Every drive of a small positioning stage has a round 9.5 mm stem that lies half in a block and is held down by this cap. Measured from the stem's axis, the block's face lies 0.3 mm below; it is 20 mm wide and at least 13 long, with an M3 thread 7 mm to each side. A slide passes 7.5 mm above the axis, and the screws' heads must stay under it too. The drive's thrust tries to pull the stem out endwise with up to 52 N. Technicians undo the cap to change a drive. 900 a year.

Headroom shapes this cap. It is 6.5 mm high above the axis; with screws on its top, their 3 mm heads would end at 9.5 mm and hit the slide. So each head sits in a notch 2.6 mm deep and ends at 6.9 mm.

The cap starts 0.3 mm above the axis, which leaves a 0.6 mm gap to the block. The screws therefore close on the stem and not on the faces. Two M3 screws at a modest 500 N each give about 1000 × 0.15 × 2 = 300 N of friction, well over the 52 N.

It is milled from 6061-T6, 20 × 13 mm. The seat is reamed as a whole 9.5 mm bore in the blank, and the outline then cuts half of it away; that keeps the seat round. Over the stem 1.75 mm of metal remains, and less beside the notches, so the screws want a light hand.

CAD program (OpenSCAD, mm):

```openscad
// Clamp cap. Origin on the drive line, which runs along Y.

$fn = 96;
eps = 0.01;

SIDES = [-1, 1];

STEM_D = 9.5;
DRIVE_DROP = 6.5;  // drive line under the top of the cap
BOSS_W = 20;
CLAMP_GAP = 0.3;  // each side of the drive line
CAP_L = 13;
CAP_SCREW = 7;
CAP_NOTCH_W = 6;
CAP_NOTCH_DEPTH = 2.6;
CAP_HOLE_D = 3.4;  // clamp screws

// A round-ended slot along x, from z = 0 down.
module slot(length, width, depth) {
    translate([0, 0, -depth])
        linear_extrude(depth + eps)
            hull()
                for (s = SIDES)
                    translate([s * (length - width) / 2, 0])
                        circle(d = width);
}

difference() {
    rotate([90, 0, 0])
        linear_extrude(CAP_L, center = true)
            difference() {
                translate([-BOSS_W / 2, CLAMP_GAP])
                    square([BOSS_W, DRIVE_DROP - CLAMP_GAP]);
                circle(d = STEM_D);
            }

    for (s = SIDES) {
        translate([s * BOSS_W / 2, 0, DRIVE_DROP])
            slot(BOSS_W - 2 * CAP_SCREW + CAP_NOTCH_W, CAP_NOTCH_W, CAP_NOTCH_DEPTH);

        translate([s * CAP_SCREW, 0, CLAMP_GAP - eps])
            cylinder(d = CAP_HOLE_D, h = DRIVE_DROP - CAP_NOTCH_DEPTH - CLAMP_GAP + 2 * eps);
    }
}
```
